Track rollers for an 813 kg mower: three on each side press the rubber track to the ground.

Take the axle's middle as datum. The track's inner face runs 52 mm below it. Two rows of guide horns stand up from that face, 26 mm high, between 13 and 28 mm to each side of the middle. They must pass the roller freely and keep the track from walking off.

The roller turns on two sealed 6204 bearings, 47 mm outside and 14 mm wide, on a fixed 20 mm axle. The frame plates are 104 mm apart; allow 3 mm at each end for a spacer and a shim.

In a 3 g bump a single roller may carry 12 kN. At full speed it makes about 410 rpm. Sand, mud and water all day. 180 a year.

The load comes in beside the horns, so the roller is a spool: two rims with a slim waist between them. It is turned in one piece from C45 bar. That wastes much of the bar, but 180 a year don't repay a forging die.

The rims are 104 mm in diameter, to touch the track 52 mm below the axle. Each is 19 mm wide at the ends of a 98 mm length. The 60 mm between them leaves 2 mm beside the horns, so the rims guide the track. The waist is 49 mm, which clears the horn tips by 1.5 mm.

The bearings sit at the ends, right under the rims. So 12 kN goes almost straight into them, 6 kN each, and the waist can do with a 4 mm wall. Their seats are 46.98 mm for a light press. Between them the bore is 41 mm, which leaves shoulders for the outer rings. The finished roller weighs 2.3 kg.

CAD program (OpenSCAD, mm):

```openscad
// Roller. z runs along the axle from one end of the roller, so the axle's middle is at z = 49.

$fn = 180;

ROLLER_SHIM_T = 1;
ROLLER_D = 104;
FRAME_GAP = 104;
SEAT_PRESS = 0.02;
SPACER_T = 2;

B6204 = [20, 47, 14];  // bore, outside, width

ROLLER_SPAN = FRAME_GAP - 2 * ROLLER_SHIM_T;
ROLLER_L = ROLLER_SPAN - 2 * SPACER_T;
ROLLER_RIM = 19;
ROLLER_WAIST = 49;

lead = 1;  // chamfer on the open corners

module roller() {
    r = ROLLER_D / 2;
    waist = ROLLER_WAIST / 2;
    seat = (B6204[1] - SEAT_PRESS) / 2;
    bore = (B6204[1] - 6) / 2;
    width = B6204[2];

    rotate_extrude()
        polygon([
            // outside, from z = 0 up
            [r - lead, 0],
            [r, lead],
            [r, ROLLER_RIM - lead],
            [r - lead, ROLLER_RIM],
            [waist, ROLLER_RIM],
            [waist, ROLLER_L - ROLLER_RIM],
            [r - lead, ROLLER_L - ROLLER_RIM],
            [r, ROLLER_L - ROLLER_RIM + lead],
            [r, ROLLER_L - lead],
            [r - lead, ROLLER_L],
            // bearing seats and bore, back down
            [seat + lead, ROLLER_L],
            [seat, ROLLER_L - lead],
            [seat, ROLLER_L - width],
            [bore + lead, ROLLER_L - width],
            [bore, ROLLER_L - width - lead],
            [bore, width + lead],
            [bore + lead, width],
            [seat, width],
            [seat, lead],
            [seat + lead, 0]
        ]);
}

roller();
```
